An inductive switch under one jaw of a gripper has to report that the jaw is open, and this piece on the jaw is what it sees. Distances count from the gripper's axis with the jaw closed, heights from the jaw's underside: the jaw ends at 34.3 mm and has a pocket, 8.4 mm wide and 4.8 mm high, open below and outward, whose back corners are rounded to 1.25 mm and whose back wall at 25.5 mm has an M2 thread 2.45 mm up and 1.6 mm off centre. The switch looks up through a 6.6 mm window centred at 32 mm, its face 2.4 mm below the underside, in a channel 7.5 mm wide with its floor 1.9 mm down. The jaw moves 6 mm outward; the window must be clear when closed and well covered when open, with some adjustment. Yearly need: 1,500.

An inductive switch wants steel close by, so the cam is free-cutting steel, milled and blackened. Its body, 8.3 × 4.7 mm, fits the pocket, whose walls keep it square.

- A tongue 5 mm wide hangs 1.7 mm below the body. It runs 0.8 mm above the switch and 0.3 mm above the channel's floor.
- The tongue starts 4.6 mm behind the outer face and is 4 mm long. With that face set at 31.9 mm, it lies from 23.3 to 27.3 mm when closed, short of the window's edge at 28.7 mm. Open, it lies from 29.3 to 33.3 mm and covers 20 mm².
- The body is only 5.4 mm long and stands 1 mm off the back wall. Its square corners meet the pocket's rounded ones after 0.1 mm, so the adjustment is outward: 1.4 mm before the tongue reaches the window's edge with the jaw closed. Behind the body the tongue goes on alone, 0.2 mm below the jaw.
- One countersunk hole takes an M2 screw that pulls the cam inward. A tapped M2 hole beside it takes a jack screw that holds it off the wall.

The model, in build123d:

```python
"""Open cam. Its tongue is set back, and comes over the switch only at the end of the opening stroke.

z = 0 is the outer face, z points outward and y up; the origin lies in the jaw's middle, 2.45 above its underside.
"""

from build123d import *

CAM_POCKET_W = 8.4
CAM_W, CAM_H = CAM_POCKET_W - 0.1, 4.7
TONGUE_W, TONGUE_H, TONGUE_ROOT = 5.0, 1.7, 1.6
CAM_L, OPEN_CAM_L = 4.0, 5.4
TONGUE_SETBACK, TONGUE_DROP = 4.6, 0.3  # the open cam's tongue reaches inward, below the jaw's underside
CAM_PULL_Y = 1.6
CAM_JACK_Y = -2.0
CAM_HOLE_D = 2.2
CAM_SCREW = (2, 10, 4.0, 1.3)
JACK_SCREW = (2, 8, 0.9)
DOWN = (Align.CENTER, Align.CENTER, Align.MAX)


def hole(d, depth, mouth=0.0):
    """Feature: a hole down from the current places, its mouth chamfered."""
    Cylinder(d / 2, depth, align=DOWN, mode=Mode.SUBTRACT)
    if mouth:
        Cone(d / 2, d / 2 + mouth, mouth, align=DOWN, mode=Mode.SUBTRACT)


def cam_blank(length):
    """Feature: a cam's body and tongue, below z = 0. One screw pulls it into the jaw, the other stands it off, and the pocket's walls keep it square."""
    with BuildSketch() as section:
        Rectangle(CAM_W, CAM_H)
        Rectangle(TONGUE_W, CAM_H / 2 + TONGUE_H, align=(Align.CENTER, Align.MAX))
        fillet(section.vertices().sort_by_distance((0, 0, 0))[:2], TONGUE_ROOT)
    extrude(section.sketch, amount=-length)
    with Locations((CAM_PULL_Y, 0)):
        hole(CAM_HOLE_D, length, (CAM_SCREW[2] - CAM_HOLE_D) / 2)
    with Locations((CAM_JACK_Y, 0)):
        hole(JACK_SCREW[0], length)


with BuildPart() as cam:
    cam_blank(TONGUE_SETBACK + CAM_L)
    with Locations((0, -CAM_H / 2, 0)):
        Box(2 * CAM_W, CAM_H, TONGUE_SETBACK, align=(Align.CENTER, Align.MAX, Align.MAX), mode=Mode.SUBTRACT)
    with Locations((0, -CAM_H / 2 - TONGUE_DROP, -OPEN_CAM_L)):
        Box(2 * CAM_W, 2 * CAM_H, CAM_L, align=(Align.CENTER, Align.MIN, Align.MAX), mode=Mode.SUBTRACT)

result = cam.part
```
